A slotted rail, 20 mm wide and 10 mm high, lies on each side of a rover, and its sawn ends need a stop and a cap: 8,000 a year. The stop must hold a 0.5 kg accessory that slides when the rover stands on its nose, 5 N, and leave no sharp corner for hands. Measured from the rail's end face, an M3 thread waits 6 mm out on the centre line, in a 2 mm wing that ends 9.2 mm out; it may be tightened only to 0.15 N m, and a tyre below allows the screw to stick out 1.5 mm at most. The slot's mouth is 6.2 mm wide and runs from 8.4 mm up to the top; below it the slot is 12 mm wide, down to 6.4 mm.

Eight thousand small blunt pieces a year suit a mould, and PA6 with 30 % glass stays stiff under a screw head.

At the rail the piece has the full 20 x 10 mm outline, so it closes the slot. From there it narrows and slopes down to a nose 3.9 mm high, which takes the corner off for hands. The slope alone would leave sharp edges round it, so the outer edges are rounded by 0.5 mm; only the edges that lie against the rail and the wing stay as they are, so that the rail's sawn edge remains covered. The model leaves the rims of the pockets sharp, and a note on the mould's drawing gives them 0.5 mm too, at the foot of the cores that form them. The same note rounds two more edges that the model leaves sharp: that of the screw pocket's floor, where it runs out through the nose, and the tongue's top edge at its free end, which lies open in the slot. A tongue 5.8 mm wide reaches 2 mm into the slot's mouth and stops the piece turning on its single screw.

The screw sits in a pocket with a 3 mm floor. An M3 x 6 then fills the 2 mm wing and comes out by 1 mm. A cap screw's head, 3 mm high, would stand up to 1.8 mm out of the slope, where hands meet it. The screw is therefore a button head M3 x 6, 1.65 mm high, which stays below the slope. At 0.15 N m that screw pulls about 250 N, or 15 MPa under its head.

Two more pockets core out the thick corners, leaving walls of 1.6 to 1.8 mm at the pockets' floor, a little less at the top, that cool evenly. All pockets open upward with a degree of draft, so the mould needs no slides. One face needs care for that: under the tongue, only the lower half of the mould can shape the face toward the rail, and there the taper of the other sides would lean 0.07 mm the wrong way. Over the tongue's width the face therefore stands off the rail's end face by 0.1 mm at the tongue and 0.2 mm at the bottom, a draft of 0.9 degrees.

The model, in CadQuery:

```python
"""Rail end."""

import cadquery as cq

M3_CLEAR = 3.4
WING_X = 80.7
RAIL_LENGTH = 143
RAIL_WIDE = 20
RAIL_HIGH = 10
END_SCREW_X, END_FLOOR, END_TONGUE = 6, 3, (2, 5.8, 6.5)  # tapped in the wing, as the tyre leaves no room for a nut: tighten to 0.15 N m

reach, half = WING_X - RAIL_LENGTH / 2, RAIL_WIDE / 2
length, wide, under = END_TONGUE

end = (
    cq.Workplane("XY")
    .polyline([(reach, 4.8), (3.5, half), (0, half), (0, -half), (3.5, -half), (reach, -4.8)])
    .close()
    .extrude(RAIL_HIGH, taper=0.6)
)
slope = (
    cq.Workplane("XZ")
    .polyline([(2, RAIL_HIGH), (reach + 1, END_FLOOR), (reach + 1, RAIL_HIGH)])
    .close()
    .extrude(half, both=True)
)
end = end.cut(slope)

# Rounded for hands, all but the edges against the rail and the wing
end = end.edges().filter(lambda e: min(e.Center().x, e.Center().z) > 0.2).fillet(0.5)

# its root ends short of the slope's rounded edge; the mould's drawing rounds the top edge of its free end by 0.5
tongue = cq.Workplane("XY", origin=(-length, 0, under)).box(
    length + 1, wide, RAIL_HIGH - under, centered=(False, True, False)
)
# draft for the lower half of the mould, which shapes the face under the tongue
draft = (
    cq.Workplane("XZ")
    .polyline([(-1, 0), (0.2, 0), (0.1, under), (-1, under)])
    .close()
    .extrude(wide / 2, both=True)
)
end = end.union(tongue).cut(draft)

# the mould's drawing rounds the pockets' rims by 0.5, and the floor's edge at the nose
screw_pocket = (
    cq.Workplane("XY", origin=(END_SCREW_X + 3, 0, END_FLOOR))
    .slot2D(6 + 6.2, 6.2)  # for a button head M3 x 6, which stays below the slope
    .extrude(RAIL_HIGH, taper=-1)
)
side_outline = (
    cq.Sketch()
    .polygon([(1.8, 4.7), (6.6, 4.7), (3, 8.2), (1.8, 8.2), (1.8, 4.7)])
    .vertices()
    .fillet(0.4)
    .reset()
)
side_pocket = (
    cq.Workplane("XY", origin=(0, 0, END_FLOOR))
    .placeSketch(side_outline)
    .extrude(RAIL_HIGH, taper=-1)
)
end = end.cut(screw_pocket).cut(side_pocket).cut(side_pocket.mirror("XZ"))

screw_hole = cq.Workplane("XY", origin=(END_SCREW_X, 0, -1)).circle(M3_CLEAR / 2).extrude(RAIL_HIGH + 2)
result = end.cut(screw_hole)
```
